A plasma deposition chamber needs a floor. Datum: centre of its upper face, z up.

A cylindrical shell, 700 mm outside and 688 mm inside, is welded on top. Four legs of 60 mm diameter are welded below at (±190, ±260). A plasma source enters through a tube of 267 mm outside diameter, also welded in. The tube's axis passes through the point 155 mm above the datum and leans 30° from the vertical, its lower end toward −x. Two gases enter from below through 4.6 mm bores at (100, 120) and (100, 165). Air presses on the underside with 0.1 MPa against high vacuum, and the walls stay under 60 °C. Hands reach the rim during service. Ten a year.

The shell, the source's tube and the gas lines join this plate by vacuum-tight welds, so it is 304 like any good vacuum weldment, and it can be electropolished with the rest.

Thickness comes from the air load over the 688 mm bore. At 20 mm an unpierced plate sees 1.24 × 0.1013 × (344/20)² = 37 MPa. The big hole roughly doubles that to 75 MPa, before counting the help of the welded tube. At 12 mm the same sum gives about 205 MPa, which is 304's yield strength.

The disc is turned to 720 mm, leaving a 10 mm ledge outside the shell for the weld. Both rims get a 1 mm chamfer for the hands.

The tube's hole is bored along its own slanted axis at 267.2 mm, so the tube slides in with 0.1 mm all round. In the plate's face it is an ellipse about 308 mm long, centred 89 mm toward −x. The gas bores are drilled straight through.

The model, in CadQuery:

```python
"""Chamber floor. Origin in the middle of its underside, 20 below the datum; z up."""

import cadquery as cq

WELD_PLAY = 0.2
GAS_BORE = 4.6
CHAMBER_Z = 1060
CHAMBER_FLOOR_T = 20
RIM_CHAMFER = 1
DUCT_D = 267
GAS_INLETS = [(100, 120), (100, 165)]
CHAMBER_FLOOR_D = 720
PROCESS_Z, SOURCE_TILT, SOURCE_DISTANCE = 1235, 30, 330

SOURCE = cq.Plane(
    cq.Location((0, 0, PROCESS_Z - CHAMBER_Z), (0, SOURCE_TILT, 0))
)

duct = (
    cq.Workplane(SOURCE)
    .circle((DUCT_D + WELD_PLAY) / 2)
    .extrude(-2 * SOURCE_DISTANCE)
)

result = (
    cq.Workplane("XY")
    .circle(CHAMBER_FLOOR_D / 2)
    .extrude(CHAMBER_FLOOR_T)
    .edges("%CIRCLE")
    .chamfer(RIM_CHAMFER)
    .cut(duct)
    .pushPoints(GAS_INLETS)
    .circle(GAS_BORE / 2)
    .cutBlind(CHAMBER_FLOOR_T)
)
```
